- Non-driven end of a rotating floor brush at 1,200 rpm; 100,000 a year.
- Datum: end of the brush's core tube, z outward along its axis.
- Tube: 18 outside, 15 inside, plastic. A soft sleeve round it, 20.8 across, ends at the same plane.
- Ball bearing 5 x 11 x 5, its inner ring from z 4 to 9. The ring must be held endwise and be replaceable with a screwdriver.
- A jammed brush can put 12.5 N across the bearing.
- Hair works its way toward the bearing; some damp.

The plug joins tube to bearing, so it is moulded in ABS, which glues well into a plastic tube. The spigot is 14.94 mm across and 6 mm deep, with room for glue in the 15 mm bore. It is hollow to keep the wall even.

A flange 23 mm across and 1.8 mm thick covers both tube and sleeve, stops the plug at the right depth and keeps the sleeve from creeping off. A 6.6 mm shoulder ends at z 4, where it meets only the bearing's inner ring.

The journal is 4.94 mm at the shoulder and tapers slightly, so the bearing slides on by hand. It ends at z 8.9, 0.1 mm inside the ring's face, so a flanged 2.2 mm screw clamps the ring and not the plastic. At the shoulder the jam load gives 12.5 x 2.5 / 11.6 mm³ = 2.7 MPa, little for ABS even with the screw hole.

The model, in build123d:

```python
"""Idle plug."""

import math
from build123d import *

THIN = 1.8
DRAFT = 0.6
SHELL_DRAFT = 0.5
GLUE = 0.06
LEAD_IN = 0.4
SMALL, LARGE = 2.2, 2.9  # thread-forming screws
PILOT = {SMALL: 1.75, LARGE: 2.3}
CORE_D = 18
CORE_WALL = 1.5
BEARING = (5, 11, 5)


def disc(d, at=(0, 0), bore=0):
    with BuildSketch(mode=Mode.PRIVATE) as sketch:
        with Locations(tuple(at)):
            Circle(d / 2)
            if bore:
                Circle(bore / 2, mode=Mode.SUBTRACT)
    return sketch.face()


def discs(d, points, bore=0):
    return [disc(d, at, bore) for at in points]


def outline(corners):
    """A polygon; a third number rounds its corner."""
    face = Face(Wire.make_polygon([c[:2] for c in corners]))
    for x, y, r in (c for c in corners if len(c) > 2):
        face = face.fillet_2d(r, [face.vertices().sort_by_distance((x, y, 0))[0]])
    return face if face.normal_at().Z > 0 else -face


def turn(shape, angle):
    return shape.rotate(Axis.Z, angle)


def prism(face, start, end, draft=DRAFT, plane=Plane.XY):
    """The face drawn along the plane's normal from start to end, narrowing by the draft on its way."""
    solid = Solid.extrude(face.moved(Pos(0, 0, start)), (0, 0, end - start))
    if draft:
        walls = [f for f in solid.faces() if abs(f.normal_at().Z) < 0.01]
        solid = solid.draft(walls, Plane((0, 0, start), z_dir=(0, 0, end - start)), draft)
    return solid.moved(plane.location)


def pad(faces, start, end, draft=DRAFT, plane=Plane.XY, mode=Mode.ADD):
    """Extrudes sketches from their root, with draft."""
    add([prism(f, start, end, draft, plane) for f in (faces if isinstance(faces, list) else [faces])], mode=mode)


def pocket(faces, mouth, bottom, draft=DRAFT, plane=Plane.XY):
    pad(faces, mouth, bottom, draft, plane, Mode.SUBTRACT)


def plate(faces, start, end, plane=Plane.XY):
    pad(faces, start, end, 0, plane)


def pierce(faces, start, end, plane=Plane.XY):
    pocket(faces, start, end, 0, plane)


def swept(profile, start=0, arc=360):
    """A profile (r, z) turned about z."""
    return turn(Solid.revolve(outline(profile).moved(Plane.XZ.location), arc, Axis.Z), start)


def lathe(profile, start=0, arc=360, mode=Mode.ADD):
    add(swept(profile, start, arc), mode=mode)


def lead_ins(d, points, z, into):
    """Chamfers the mouths of holes; into: 1 if they run up from z, -1 if down."""
    add([Solid.make_cone(d / 2 + LEAD_IN, d / 2 - 0.1, LEAD_IN + 0.1, Plane((*at, z), z_dir=(0, 0, into))) for at in points], mode=Mode.SUBTRACT)


def pilots(points, mouth, bottom, screw):
    pocket(discs(PILOT[screw], points), mouth, bottom, SHELL_DRAFT)
    lead_ins(PILOT[screw], points, mouth, math.copysign(1, bottom - mouth))


def roller_plug():
    bore = CORE_D - 2 * CORE_WALL
    plate(disc(23), 0, THIN)
    pad(disc(bore - GLUE), 0, -6, SHELL_DRAFT)
    pocket(disc(bore - 3.4), -6, 0)


with BuildPart() as part:
    roller_plug()
    lathe([(0, THIN), (3.3, THIN), (3.3, 4), (BEARING[0] / 2 - 0.03, 4), (BEARING[0] / 2 - 0.06, 8.6), (BEARING[0] / 2 - LEAD_IN, 8.9), (0, 8.9)])
    pilots([(0, 0)], 8.9, 3.6, SMALL)
    pierce(disc(3), 0, 2.2)

result = part.part
```
